Two nested recoil springs in a track tensioner need a moving front seat, which passes their force on to a thrust cap. Distances run rearward from the underside of the head of the bolt that cages the springs.

- Bolt: 35 mm shank, hexagon head 50 across flats, which bears with its whole underside. The seat rests against the head and slides 25 mm along the shank.
- Thrust cap: pushes at 16 mm, on a ring from 64 to 77 mm across. Its bore is 62.2 mm, and a set screw 8 mm back grips what enters it.
- Outer spring: 150 mm across, bore 86 ±1.5, starts at 28 mm.
- Inner spring: 82 mm across, bore 48, starts at 42 mm.
- Spring guide: 46 mm across, its end at 87 mm. Recoil must stop there.
- Forces: 55 and 15.5 kN as fitted, 83 and 23 kN at the stop.
- The assembly passes through a 156 mm round gap. Greasy, some dirt; 300 a year.

Every neighbour is round and on one axis, so this is a turned part. I make it from a sawn slug of C45 in two set-ups.

From the front there is a 62 mm spigot for the cap's bore, a 12 mm disc of 150 mm for the outer spring, an 84 mm boss that centres that spring and carries the inner one, and a 46 mm nose. The nose keeps the inner spring central. It ends at 62 mm, so it meets the guide after exactly 25 mm and serves as the stop.

The disc is weakest at the boss's edge. The outer spring presses 17 mm outside it, and 83 kN there gives about 220 MPa, taken as a plain strip without the help of the ring's stiffness.

The bore is 35.3 mm, which slides freely on the shank. The bolt's head presses on the front face with about 66 MPa.

The model, in OpenSCAD:

```openscad
// Sliding block. The springs' front seat. It slides on the shaft, from the head until its nose meets the spring guide.

$fn = 192;

SPRING_D = 150;
SPIGOT_D = 62;
SPIGOT_L = 16;
DISC_T = 12;
BOSS_D = 84;
BOSS_L = 14;
STEM_D = 46;
NOSE_L = 20;
SHAFT_D = 35;
SHAFT_PLAY = 0.3;
BLOCK_L = SPIGOT_L + DISC_T + BOSS_L + NOSE_L;

// A solid of revolution about z through corners [radius, z].
module turned(corners) {
    rotate_extrude()
        polygon(corners);
}

// A disc from its back at z, with the boss that centres the outer spring and carries the inner one.
function spring_seat(z) =
    let (r = SPRING_D / 2, boss = BOSS_D / 2)
    [
        [r - 1, z],
        [r, z + 1],
        [r, z + DISC_T],
        [boss, z + DISC_T],
        [boss, z + DISC_T + BOSS_L - 1.5],
        [boss - 1.5, z + DISC_T + BOSS_L]
    ];

function sliding_block_outside() =
    let (spigot = SPIGOT_D / 2, nose = STEM_D / 2)
    concat(
        [[spigot - 1, 0], [spigot, 2], [spigot, SPIGOT_L]],
        spring_seat(SPIGOT_L),
        [[nose, BLOCK_L - NOSE_L], [nose, BLOCK_L - 1], [nose - 1, BLOCK_L]]
    );

function sliding_block_bore() =
    let (r = (SHAFT_D + SHAFT_PLAY) / 2)
    [[r, BLOCK_L], [r, 1], [r + 1, 0]];

turned(concat(sliding_block_outside(), sliding_block_bore()));
```
